Design the right arm of a toy loader's boom. Origin: boom pivot, middle plane; x rearwards, y right, z up, boom level, in mm.

- Saddle: 10.3 bore to y = 13.3; inside y = 5.6 an 11.1 groove with two 8 x 2 O-rings, at 1.25 and 3.75.
- Rocker at (-73, 38.5): 8.4 bore, half-width 5.
- Fork at (-112, -1.5): lug y = 21.35 to 25.1, 4.2 bore, 3.1 keyway up to y = 23.9. It enters with the keyway 30 degrees above rearward, and never works there.
- Left arm: meets yours at y = 0, with 5.0 sockets 1.4 deep on both axles, and a 3.0 hole at (-100.5, 5). 2.6 x 8 screws come through the axles, heads at y = -3.
- Stops: 28.5 degrees down, on a deck rib (x = -31 to -19, y = 15.5 to 18, z = -8); 21.5 up, on a gusset face from (-16, -14) to (-20, -20), reached through a slot, y = 13.7 to 21.7, which ends at x = 10.
- Cab: its front stands at x = 13.8, behind your arm's heel.

A child lifts with 4 N at your fork pivot. 100,000 a year.

The arm carries its half of both axles, so that boom and rocker need no separate shafts. I mould it in ABS as a tray open toward the middle, with 1.5 mm side walls, a floor 2.3 mm thick under the raised panel, and a zigzag of thin ribs. All tubes and ribs lie in the direction of draw.

The boom's axle is about 8 mm thick under the O-rings. Outside y = 5 it becomes a 10 mm journal, whose shoulder keeps the rings in place. A collar faces the saddle's side with 0.25 mm of play. The rocker's axle has a shoulder at y = 5.3. Spigots of 4.8 mm centre the two arms. The screws reach 6.3 mm into spigot and axle; behind their 2.1 mm points, 4.2 mm of full thread grips.

The fork hangs on a 4 mm peg with flats 2.8 apart, set at 30 degrees to match the keyway.

Below the pivot a tail reaches the upper stop. There 4 N x 112 / 24 gives 19 N, and two ribs lead it to the hub.

The part in FreeCAD (millimetres):

```python
"""Boom arm right."""

import math
import FreeCAD as App
import Part
from FreeCAD import Vector

WALL = 1.6
DRAFT = 1.0
DEEP_DRAFT = 0.6
PILOT = 2.15
WELL = 5.4
TOWER_Y = 13.3
HUB_D = 10
AXLE_D = 8
RING_PITCH = 2.5
ROOT = (53, 82)
KNEE = (-2.2, 117)
TIP = (-59, 80.5)
ROCKER_AT = (-20, 120.5)
SPACER_AT = (-47.5, 87)
ARM_Y, ARM_HEEL, ARM_BELLY = (14, 21), ((57, 72), (65, 75.5)), ((46.5, 76.6), (-1.4, 102))
ARM_TAIL = (41.6, 56), (48.5, 54.3)  # reaches through the deck to the upper stop, 24 from the pivot
ROCKER_Y = 5
PIVOT_D = 4
KEY_FLATS = 2.8
KEY_WALL = 1.2
FORK_KEY = 90
FORK_TURN = 30
LUG_Y = (21.35, 25.1)


def turn(point, angle, about=(0, 0)):
    """A point of a sketch, turned anticlockwise."""
    u, v = point[0] - about[0], point[1] - about[1]
    c, s = math.cos(math.radians(angle)), math.sin(math.radians(angle))
    return about[0] + u * c - v * s, about[1] + u * s + v * c


def seen_from(origin, point):
    """A place on the vehicle's side, in the frame of a piece that is drawn about origin."""
    return point[0] - origin[0], point[1] - origin[1]


def outline(corners, y, inset=0, narrowing=0):
    """The wire through the corners at height y, moved inward by inset and then by the draft's narrowing."""
    points = [Vector(*corner[:2]) for corner in corners]
    hand = math.copysign(1, sum(a.cross(b).z for a, b in zip(points, points[1:] + points[:1])))
    pieces = []
    for k, corner in enumerate(points):
        come = (corner - points[k - 1]).normalize()
        go = (points[(k + 1) % len(points)] - corner).normalize()
        bend = math.atan2(come.cross(go).z, come.dot(go))
        side = math.copysign(1, hand * bend)
        point = corner + Vector(-come.y - go.y, come.x + go.x) * (hand * (inset + narrowing) / (1 + come.dot(go)))
        radius = corners[k][2] if len(corners[k]) > 2 else 0
        if radius:
            radius = max(radius - inset * side, 0.6 if inset > 0.5 else 0.2) - narrowing * side
        reach = radius * math.tan(abs(bend) / 2)
        crown = point + (go - come).normalize() * (radius * (1 / math.cos(bend / 2) - 1)) if radius else None
        pieces.append((point - come * reach, crown, point + go * reach))
    return joined(pieces, y)


def wrap(a, b, radius, y):
    """The wire of a taut line round two equal circles at a and b."""
    a, b = Vector(*a), Vector(*b)
    along = (b - a).normalize() * radius
    across = Vector(-along.y, along.x)
    return joined([(a + across, a - along, a - across), (b - across, b + along, b + across)], y)


def joined(pieces, y):
    """The wire of arcs (start, crown, end) and sharp corners, joined by straight lines."""
    place = lambda p: Vector(p.x, y, p.y)
    edges = []
    for (start, crown, end), following in zip(pieces, pieces[1:] + pieces[:1]):
        if crown is not None:
            edges.append(Part.Arc(place(start), place(crown), place(end)).toShape())
        if (following[0] - end).Length > 1e-6:
            edges.append(Part.LineSegment(place(end), place(following[0])).toShape())
    return Part.Wire(edges)


def prism(sketch, start, end, draft=0, inset=0):
    """A sketch in (x, z) drawn along y from start to end, narrowing by draft."""
    near = outline(sketch, start, inset)
    if not draft:
        return Part.Face(near).extrude(Vector(0, end - start, 0))
    far = outline(sketch, end, inset, abs(end - start) * math.tan(math.radians(draft)))
    return Part.makeLoft([near, far], True, True)


def strip(a, b, wide, start, end):
    """A drafted rib with round ends, between two places on the vehicle's side."""
    a, b = seen_from(ROOT, a), seen_from(ROOT, b)
    narrowing = abs(end - start) * math.tan(math.radians(DRAFT))
    return Part.makeLoft([wrap(a, b, wide / 2, start), wrap(a, b, wide / 2 - narrowing, end)], True, True)


def rod(at, d, start, end, draft=0, edge=0):
    """A round boss, pin or hole of diameter d at start, narrowing by draft toward end; edge rounds its far end."""
    origin, way, length = Vector(at[0], start, at[1]), Vector(0, math.copysign(1, end - start), 0), abs(end - start)
    if draft:
        solid = Part.makeCone(d / 2, d / 2 - length * math.tan(math.radians(draft)), length, origin, way)
    else:
        solid = Part.makeCylinder(d / 2, length, origin, way)
    if edge:
        solid = solid.makeFillet(edge, [e for e in solid.Edges if abs(e.CenterOfMass.y - end) < 1e-5])
    return solid


def pilot(at, mouth, end):
    """The cored hole in which a screw forms its thread."""
    return rod(at, PILOT, mouth, end, DEEP_DRAFT)


def keyed_peg(at, angle, start, end):
    """A pivot's peg with two flats, which lie at that angle in the sketch."""
    u, v = PIVOT_D, KEY_FLATS / 2
    flats = [turn((at[0] + du, at[1] + dv), angle, at) for du, dv in ((-u, -v), (u, -v), (u, v), (-u, v))]
    return rod(at, PIVOT_D, start, end, edge=0.3).common(prism(flats, start, end))


def arm_outline(low=0):
    """An arm's side view about the boom's root; low drops the back edge, for the raised panel."""
    corners = [(*ARM_BELLY[0], 1.5), *((*corner, 2.5) for corner in ARM_TAIL), (*ARM_HEEL[0], 6), (*ARM_HEEL[1], 3),
               (61, 86 - low, 7), (-1.5, 137 - 1.3 * low, 22), (-28.5, 115 - low, 30), (-43.5, 99.5 - low / 2, 30),
               (-67.5, 77.5, 4), (-56, 75.3, 6), (*ARM_BELLY[1], 4)]
    return [(*seen_from(ROOT, c), c[2]) for c in corners]


def arm_skin(inset):
    start, end = -ARM_Y[0] + inset, -ARM_Y[1] + 0.8 + inset
    return prism(arm_outline(), start, end, DRAFT, inset)


def arm_rail():
    outer = [(-16.4, 122), (-14.6, 134, 5), (-1, 141.6, 14), (34.6, 112.6, 4), (35.8, 104), (0, 120)]
    return [(*seen_from(ROOT, c), *c[2:]) for c in outer]


def arm_shell():
    """The left arm without its cross tubes: a ribbed tray, open toward the middle."""
    at = lambda point: seen_from(ROOT, point)
    rim, face = -ARM_Y[0], -ARM_Y[1]

    arm = prism(arm_rail(), rim, rim - 2.8).cut(prism(arm_rail(), rim + 1, rim - 4, inset=2.4))
    arm = arm.multiFuse([strip(a, b, 2.6, rim, rim - 2.7) for a, b in (
        ((-4.4, 129), (-4.4, 136.6)), ((13, 121), (16.4, 124.8)), ((22, 113.6), (25.2, 117.6)))])
    arm = arm.multiFuse([
        arm_skin(0),
        prism(arm_outline(4), face + 1, face, 10, 0.5),
        rod(at(ROCKER_AT), 11.4, rim, face, DRAFT, 0.8),
        rod(at(TIP), 8.4, rim, face, DRAFT),
    ])
    knee = at(KNEE)
    arm = arm.multiFuse([
        prism([turn((knee[0] + 5.4, knee[1]), 60 * k + 20, knee) for k in range(6)], face + 1, face - 0.7),
        rod(knee, 4.6, face, face - 1.5, edge=0.5),
    ])
    arm = arm.multiFuse([
        rod(at((-17, 123.6)), 5.4, rim, face + 1, DRAFT, 0.8),
        *(rod(at(stud), 1.8, rim, face + 0.7, DRAFT, 0.4) for stud in ((11, 126.6), (26.8, 113.7), (29.8, 111.3))),
    ]).removeSplitter()

    truss = [(44, 79), (40, 104), (28, 87), (26, 115), (12, 96), (11, 127), (-1.4, 102), (-13, 127), (-18, 94),
             (-29, 113), (-35, 86), (-43, 99)]
    room = arm_skin(WALL - 0.1).cut([
        *(strip(a, b, 1.15, face + 1, rim - 2) for a, b in zip(truss, truss[1:])),
        rod(at(TIP), 8, face, rim + 2, DRAFT),
        rod(at((2.6, 117.5)), 6, face, rim + 2, DRAFT),
        rod(at(ROCKER_AT), 10.4, face, rim + 2, DRAFT),
        rod((0, 0), HUB_D + 2.2, face, rim + 2, DRAFT),
        # two ribs lead the tail's load to the hub
        strip(ROOT, ARM_BELLY[0], 3, face, rim + 2),
        strip(ROOT, ARM_HEEL[0], 1.8, face, rim + 2),
    ])
    arm = arm.cut(room)
    arm = arm.cut([rod(at(TIP), 4.4, rim + 1, face + 2.4, DRAFT), rod(at((2.6, 117.5)), 3, 0, face + 2, DRAFT)])
    peg = keyed_peg(at(TIP), FORK_TURN + FORK_KEY + 90, face + 0.5, KEY_WALL + 0.2 - LUG_Y[1])
    return arm.fuse(peg).removeSplitter()


ARM_TUBES = ((0, 0), seen_from(ROOT, ROCKER_AT))


def arm_tubes():
    """The boom's axle with its journal and thrust collar, the rocker's axle with its shoulder, and a spacer near the tip. Two O-rings sit against the journal's shoulder."""
    rim, (root, rocker) = ARM_Y[0] + 0.5, ARM_TUBES
    return [*(rod(at, AXLE_D + 0.2, rim, 0, 0.55) for at in ARM_TUBES),
            rod(root, HUB_D + 0.1, rim, 2 * RING_PITCH, 0.55),
            rod(root, HUB_D + 1.9, rim, TOWER_Y + 0.25),
            rod(rocker, 9.4, rim, ROCKER_Y + 0.3, DEEP_DRAFT),
            rod(seen_from(ROOT, SPACER_AT), 6, ARM_Y[1] - 1.5, 0, DEEP_DRAFT)]


def arm_wells():
    return [rod(at, WELL + 0.2, ARM_Y[1] + 1, 8, DEEP_DRAFT) for at in ARM_TUBES]


arm = arm_shell().mirror(Vector(0, 0, 0), Vector(0, 1, 0))
arm = arm.multiFuse([
    *arm_tubes(),
    *(rod(at, 4.8, 0.5, -1.3) for at in ARM_TUBES),
    rod(seen_from(ROOT, SPACER_AT), 2.8, 0.5, -2.8, edge=0.4),
]).removeSplitter()
arm = arm.cut([
    *arm_wells(),
    *(pilot(at, -1.3, 9) for at in ARM_TUBES),
    rod(seen_from(ROOT, SPACER_AT), 3, 22, 1.6, DEEP_DRAFT),
])

result = arm.removeSplitter()
Part.show(result)
```
